The fork carriage of a 1,600 kg stacker hangs between two mast rails on four rollers. Design the side piece that carries two of them. Datum: the roller line for depth, the fork top for height.

Roller stubs with 29.8 mm spigots sit at heights 65 and 615, in line, and each roller pushes fore or aft with 11 kN. In front, the carriage plate's rear face lies 128 mm ahead. A 50 mm heel bar backs it up to height 60. Both feed the forks' moment into the cheek. The plate ends at height 407, under a guard hoop that reaches back to 113 mm ahead. The rail is 4 mm away on the outer side.

At the lowest position, the cheek lands on a cross tie at height 15, which lies between 38 mm behind and 6 mm ahead of the roller line. A height sensor's wire hooks on with an M5 screw, 42 ahead at height 540. A 4 mm lead passes through, 98 ahead at height 90. 400 a year.

Two opposed forces of 11 kN, 550 mm apart, bend the cheek in its own plane, so a flat plate on edge is right. I laser-cut it from 20 mm S355.

The moment is largest at the lower roller: 11 kN × 0.55 m = 6.05 kN m. The plate is 168 mm deep there, from 40 mm behind the roller line to the carriage plate. Counting the 30 mm spigot hole as open, the stress is about 88 MPa. Higher up the moment falls, so the front edge leaves the carriage plate at height 379, clear of the guard hoop, and slopes back, and the cheek ends 42 mm over the upper roller's centre.

The lower front corner is stepped round the heel bar, so the cheek can be welded to the bar and to the carriage plate. The lower edge lies at height 15 and lands on the tie.

The lead gets a 20 mm hole, and the sensor's wire an M5 thread.

The part in FreeCAD (millimetres):

```python
"""Carriage cheek, drawn at its depth and height on the truck, but with its thickness centred on x = 0: y runs forward with the roller line at 797, and z runs up with the fork top at 246."""

import FreeCAD as App
import Part
from FreeCAD import Vector

PLATE = 25  # carriage plate
MAST_Y = 797
RAM_UP = 78
STUB_SPIGOT = 30
FORK_LOWERED = 90
FORK_TOP = FORK_LOWERED + 2 * RAM_UP
HEEL_Y = 950
CARRIAGE_Y = HEEL_Y - PLATE
CHEEK_T = 20
HEEL_BAR_T = 50
HEEL_BAR_TOP = FORK_TOP + 60
HEEL_BAR_Y = CARRIAGE_Y - HEEL_BAR_T
CHEEK_LOW = FORK_TOP + 15
CARRIAGE_ROLLER_Z = (CHEEK_LOW + 50, CHEEK_LOW + 600)
HOOP_TOP = FORK_TOP + 419
CHEEK_LEAD_AT, WIRE_Z = (895, FORK_TOP + 90), FORK_TOP + 540
HEIGHT_ENCODER_Y = 839
NEAR = Vector(1, 0, 0)


def at_x(points, x):
    return [Vector(x, y, z) for y, z in points]


top = CARRIAGE_ROLLER_Z[1] + 42
corners = at_x([(MAST_Y - 40, CHEEK_LOW), (HEEL_BAR_Y, CHEEK_LOW), (HEEL_BAR_Y, HEEL_BAR_TOP), (CARRIAGE_Y, HEEL_BAR_TOP),
                (CARRIAGE_Y, HOOP_TOP - 40), (CARRIAGE_Y - 30, HOOP_TOP - 20), (MAST_Y + 40, top), (MAST_Y - 40, top)], -CHEEK_T / 2)
cheek = Part.Face(Part.makePolygon(corners + corners[:1])).extrude(NEAR * CHEEK_T)

# the two top corners, across the thickness
top_corners = [e for e in cheek.Edges if abs(e.CenterOfMass.z - top) < 0.01 and abs(e.CenterOfMass.x) < 0.01]
cheek = cheek.makeFillet(20, top_corners)

for d, places in ((STUB_SPIGOT, [(MAST_Y, z) for z in CARRIAGE_ROLLER_Z]), (20, [CHEEK_LEAD_AT]), (5, [(HEIGHT_ENCODER_Y, WIRE_Z)])):
    for start in at_x(places, -CHEEK_T / 2):
        cheek = cheek.cut(Part.makeCylinder(d / 2, CHEEK_T, start, NEAR))

result = cheek
Part.show(result)
```
